Five motor leads, each Ø1.3, leave a cast end cap through its side wall. This part guides them, protects them from the edge and holds on when someone pulls the leads.
- The wall is flat outside, 21 mm from the motor's axis; inside it is a bore of Ø38.5.
- The notch starts 4.5 mm from the cap's rear face and is open at the front, where the stator closes it at 12.5. It is 12 mm wide at the outer face and widens inward by 20° a side. Toward the stator it opens by 2° a side.
- The leads lie in one row, 1.8 mm apart, 6.85 mm from the rear face.
- Outside the wall there is room for 3 mm.
- The cap may reach 90 °C. 2,000 a year are needed.

Rubber can seal the notch and grip the leads without any further clamp, so the bushing is moulded in chloroprene, which stands the heat.

Its body fills the dovetail, which is wider inside, so a pull on the leads wedges it tighter. A flange outside, 16 mm wide and 1.5 thick, stops it from being pushed in.

It is moulded 9 mm high for a notch of 8. As the motor closes, the stator squeezes it by 1 mm, or 11%, and the five Ø1.3 holes close on the leads. Without that squeeze they would fit without grip.

The holes leave 0.5 mm of rubber between leads. They lie across the mould's opening direction, so a slide carries their five pins.

CAD program (build123d, mm):

```python
"""Lead bushing. Built in the rear cap's coordinates, at its free height: the stator squeezes it, so that it grips the leads."""

import math
from build123d import *

frame = 42
cap_length = 12.5
stator_x = cap_length
core_draft = 2
coil_room_d = 38.5
notch_width, notch_x, notch_reach, dovetail = 12, 4.5, 2.5, 20
rim_height = 4
board_thickness = 1
lead_pitch = 1.8
board_x = stator_x - rim_height - board_thickness
wire_d = 1.3
lead_x = board_x - wire_d / 2
bushing_width, bushing_flange, bushing_squeeze = 16, 1.5, 1
ON_FLOOR = (Align.CENTER, Align.CENTER, Align.MIN)


def slope(degrees):
    return math.tan(math.radians(degrees))


lead_offsets = [lead_pitch * k for k in range(-2, 3)]


def lead_notch(top):
    """A dovetail through the cap's wall, wider inside, so that a pull on the leads can't draw the bushing out."""
    inner, outer = coil_room_d / 2 - notch_reach, frame / 2 + notch_reach
    with BuildPart() as notch:
        for z in (notch_x, top):
            half = notch_width / 2 + (z - notch_x) * slope(core_draft)
            with BuildSketch(Plane.XY.offset(z)):
                Polygon(*[(x, side * (half + (frame / 2 - x) * slope(dovetail))) for x, side in ((inner, -1), (outer, -1), (outer, 1), (inner, 1))], align=None)
        loft(ruled=True)
    return notch.part


top = cap_length + bushing_squeeze
with BuildPart() as bushing:
    add(lead_notch(top))
    split(bisect_by=Plane.YZ.offset(frame / 2), keep=Keep.BOTTOM)
    Cylinder(coil_room_d / 2, top, align=ON_FLOOR, mode=Mode.SUBTRACT)
    with Locations((frame / 2, 0, notch_x)):
        Box(bushing_flange, bushing_width, top - notch_x, align=(Align.MIN, Align.CENTER, Align.MIN))
    with BuildSketch(Plane.YZ):
        with Locations(*[(y, lead_x) for y in lead_offsets]):
            Circle(wire_d / 2)
    extrude(amount=frame, mode=Mode.SUBTRACT)

result = bushing.part
```
